A tailless drone needs a vertical surface at each wing tip for steadiness in yaw. It hangs downward and is also a foot when the aircraft stands on the ground.

Measured from the tip's leading edge, aft and up:
- Tip face: chord 312 mm, rising to 18 mm above the chord line and 11 mm below it, at 30% of the chord.
- Six M3 threads in that face: 55 mm aft at +11 and -5; 98 mm aft at +12 and -6; 150 mm aft at +9 and -5.
- Ground: 186 mm below the chord line at 105 mm aft, rising 6° toward the tail.
- Side area below the chord line: at least 0.04 m².
- Side load while landing: 100 N at the foot, either way.
- It must be replaceable in the field.

600 a year, exposed to rain and scuffing.

The fin is flat and will get broken now and then, so it should be quick to make and change. I laser-cut it from 5 mm aircraft plywood, with the face grain running from tip to foot, and paint it.

The upper edge follows the top of the wing tip, so nothing stands above the wing. The front edge sweeps back to the foot, which runs from 105 to 305 mm aft and slopes with the ground, so the fin stands on an edge, not a point. The area below the chord line is about 0.045 m².

A 100 N push at the foot bends it most at the tip's lower edge, 175 mm up. The fin is 307 mm wide there, but the screws hold it only from 55 to 150 mm aft, so about 120 mm of that width carries the load. Good birch plywood can be trusted with about 60 MPa along its face grain, and with far less across it. A 3 mm fin would see 100 x 175 / (120 x 3² / 6) = 97 MPa, an overload of about 60%. At 5 mm the stress is 100 x 175 / (120 x 5² / 6) = 35 MPa, which the wood bears with the grain running from tip to foot. The fin then weighs about 170 g, 70 g more than at 3 mm. The pair adds 140 g far aft, so I ask the lead engineer to count that in the aircraft's balance. The three lower screws see about 270 N each when the foot is pushed outward and the fin levers on the tip's top edge. Their holes are 3.4 mm, and washers should spread that pull on the wood. Through 5 mm of wood and a 0.8 mm washer, an M3 x 10 screw would have only 4.2 mm of thread in the tip, so I ask the tip's designer for M3 x 12, which has 6.2 mm.

The part in build123d (millimetres):

```python
"""Fin."""

import math
from build123d import *

PARTING = 0.08  # each skin stops this short of its parting plane, for the glue
TAIL_EDGE = 0.25  # the skins are trimmed flat at the parting plane, to this thickness at the trailing edge
M3_CLEAR = 3.4
INCIDENCE = 6
SWEEP = 29.4
ROOT_CHORD, TIP_CHORD = 634, 312
TIP_X = 1405
UPPER = ((0, 0), (1, 1.45), (4, 2.95), (10, 4.4), (20, 5.45), (30, 5.7), (40, 5.3), (50, 4.4), (60, 3.3), (70, 2.34), (80, 1.56))  # per cent of chord
LOWER = ((0, 0), (1, 1.1), (4, 2.05), (10, 2.85), (20, 3.35), (30, 3.5), (40, 3.45), (50, 3.2), (60, 2.64), (70, 1.98))
FLARE_X, FLARE_RUN, FLARE = 130, 66, 12  # the leading edge runs forward into the pod
STATIONS = [k / 24 for k in range(25)]  # square roots of the chord fractions that sections pass through
FIN_T = 5  # aircraft plywood, its face grain along y, from tip to foot
FIN_DEEP = 186
FIN_SWEEP = 105
FIN_TAIL = 305
FIN_SCREWS = ((55, 11), (55, -5), (98, 12), (98, -6), (150, 9), (150, -5))


def smooth(rows, x):
    """The values of a table at x, on a fair curve through its rows."""
    k = max(0, min(len(rows) - 2, sum(r[0] <= x for r in rows) - 1))
    step = rows[k + 1][0] - rows[k][0]
    t = (x - rows[k][0]) / step

    def slope(j, i):
        a, b, c = rows[max(j - 1, 0)], rows[j], rows[min(j + 1, len(rows) - 1)]
        if a is b or b is c:
            return (c[i] - a[i]) / (c[0] - a[0])
        return ((b[i] - a[i]) / (b[0] - a[0]) * (c[0] - b[0]) + (c[i] - b[i]) / (c[0] - b[0]) * (b[0] - a[0])) / (c[0] - a[0])

    return [(1 + 2 * t) * (1 - t) ** 2 * rows[k][i] + t * t * (3 - 2 * t) * rows[k + 1][i] + step * t * (1 - t) * ((1 - t) * slope(k, i) - t * slope(k + 1, i)) for i in range(1, len(rows[0]))]


def tan(degrees):
    return math.tan(math.radians(degrees))


def chord(x):
    return ROOT_CHORD + (TIP_CHORD - ROOT_CHORD) * x / TIP_X


def chord_y(x, u):
    return x * tan(SWEEP) + u * chord(x)


def ordinate(u, up):
    """Height of the section over its chord; it runs straight from the last but one row to the trailing edge."""
    rows = UPPER if up > 0 else LOWER
    start, high = rows[-2]
    if u * 100 >= start:
        return high * (1 - u) / (100 - start)
    return smooth([(math.sqrt(at / 100), z) for at, z in rows], math.sqrt(u))[0] / 100


def surface(x, u, up):
    flare = FLARE * (max(0, FLARE_X - x) / FLARE_RUN) ** 2 * (1 - u) ** 8
    return Vector(x, chord_y(x, u) - flare, up * (PARTING + TAIL_EDGE * (1 - max(0, 1 - u / 0.3) ** 2) + chord(x) * ordinate(u, up)))


def below(shape, x, u, up, depth):
    """The point of the section at x that lies `depth` under a surface."""
    here = shape(x, u, up)
    out = (shape(x + 0.01, u, up) - here).cross(shape(x, u + 1e-9 + u * 1e-5, up) - here).normalized() * up
    if u == 0:
        out = Vector(out.X, out.Y, 0).normalized()
    return here - Vector(0, out.Y, out.Z) * (depth / (out.Y**2 + out.Z**2))


def skin(x, u, up, depth=0):
    return below(surface, x, u, up, depth)


FIN_FOOT = ((FIN_SWEEP, -FIN_DEEP), (FIN_TAIL, -FIN_DEEP + (FIN_TAIL - FIN_SWEEP) * tan(INCIDENCE)))


def holes(points, diameter):
    with Locations(points):
        Circle(diameter / 2, mode=Mode.SUBTRACT)


top = [skin(TIP_X, t * t, 1) - Vector(0, chord_y(TIP_X, 0), 0) for t in STATIONS]
with BuildPart() as fin:
    with BuildSketch():
        with BuildLine():
            Spline([(p.Y, p.Z) for p in top])
            Polyline((top[0].Y, top[0].Z), (0.4, -4), *FIN_FOOT, (top[-1].Y, top[-1].Z))
        make_face()
        holes(list(FIN_SCREWS), M3_CLEAR)
    extrude(amount=FIN_T / 2, both=True)

result = fin.part
```
